In the friction joint of a lamp head, a turning yoke rubs on a nylon washer, 16 mm across with an 8.4 mm bore, and below that a disc spring, 16 x 8.2 mm, rests on a thread-locked nut and presses up with 115 N through its outer rim. This part lies between nylon and spring on a fixed 8 mm axle that has two flats 7 mm apart, and keeps about 0.15 N m of drag from reaching the spring and loosening the nut. The stack leaves 0.8 mm of height for it; the room is dry, and 80,000 a year are required.

To stop the drag, the washer must not turn, so its hole copies the axle: 8.2 mm round with two flats 7.2 mm apart. It slides on with 0.1 mm of play at each flat. The drag of 0.15 N m presses on the ends of the flats, nearly 4 mm apart, with about 39 N, which 0.8 mm of steel bears easily.

The outside is 16.5 mm across. The spring pushes at its outer rim, 16 mm wide, and that rim must stay on the washer when the parts sit a little off centre.

The material is 304 stainless sheet. It needs no plating, so the face that the nylon rubs on has no coating to wear through and the pierced edges don't rust. One compound die cuts hole and outline in the same stroke, which keeps them concentric, and tumbling takes off the burr that would score the nylon.

CAD program (CadQuery, mm):

```python
"""Pan washer. Keyed to the pivot, it keeps the yoke's drag off spring and nut."""

import cadquery as cq

KEYED_D = 16.5
KEYED_T = 0.8
PAN_FLATS = 7
PAN_HOLE = 8.2
KEY_PLAY = 0.1

keyhole = (
    cq.Workplane("XY")
    .circle(PAN_HOLE / 2)
    .extrude(KEYED_T)
    .intersect(
        cq.Workplane("XY").rect(PAN_FLATS + 2 * KEY_PLAY, KEYED_D).extrude(KEYED_T)
    )
)

washer = cq.Workplane("XY").circle(KEYED_D / 2).extrude(KEYED_T).cut(keyhole)

result = washer
```
